A crusher's frame has two cheeks with inner faces 150 mm apart. This part joins them along one edge of the frame, so that they work together when the tool is pulled sideways: 40 kN at the tips, half of it as shear in each of two such parts.

Distances run back from the jaw pivots. The frame's edge slopes inward by 10 degrees toward the carrier. Round each cheek's edge runs a rim, a strip of S355 8 mm thick, flush with the cheek's inner face; this part is welded to the two rims, its outer face level with theirs. A cross plate ends at 112 mm. Cylinder hoses need the edge open from 330 mm on. Between about 170 and 280 mm a fitter must reach the hose nuts inside with a spanner. A cover held by two M12 screws, 100 mm apart across the frame, closes that access against rubble. Two per tool, 400 a year.

Shear between the cheeks and a hand hole in the same plate work against each other, so the window's size comes first. I make it 120 x 64 mm with corners of 20, which admits a spanner and leaves a strip 43 mm wide on each side.

Each strip carries 10 kN over half the window's length: 10 000 x 60/(12 x 43²/6), about 160 MPa at the window's ends. In 12 mm S355 that is comfortable, and the plate welds without preheating.

The plate is 205 mm long. It starts just behind the cross plate and, on its slope, ends 317 mm from the pivots, ahead of the hoses. Its width of 149.8 mm drops between the cheeks with 0.1 mm on each side. The two tapped holes sit 26 mm from the window's middle, where the strips bend less than at its ends. It is laser-cut, then drilled and tapped in a jig.

The part in CadQuery (millimetres):

```python
"""Side web.

x runs along the frame's slope from the plate's front end, which lies 115 mm behind the jaw pivots; y runs across the frame from its middle; the outer face, under the cover, is at z = 12.
"""

import cadquery as cq

WELD_GAP = 0.1  # plates meet with this gap; their weld beads are not drawn
COVER_SCREW = 12
CHEEK_Y = 75
RIM_Y = CHEEK_Y
WEB_T = 12
SIDE_WEB_L = 205
SIDE_WEB_WINDOW, SIDE_WEB_WINDOW_AT = (120, 64), 113
EDGE_SCREWS = [(87, -50), (87, 50)]

window = (
    cq.Workplane("XY")
    .center(SIDE_WEB_WINDOW_AT, 0)
    .rect(*SIDE_WEB_WINDOW)
    .extrude(WEB_T)
    .edges("|Z")
    .fillet(20)
)
screw_holes = (
    cq.Workplane("XY")
    .pushPoints(EDGE_SCREWS)
    .circle(COVER_SCREW / 2)
    .extrude(WEB_T)
)

result = (
    cq.Workplane("XY")
    .box(SIDE_WEB_L, 2 * (RIM_Y - WELD_GAP), WEB_T, centered=(False, True, False))
    .cut(window)
    .cut(screw_holes)
)
```
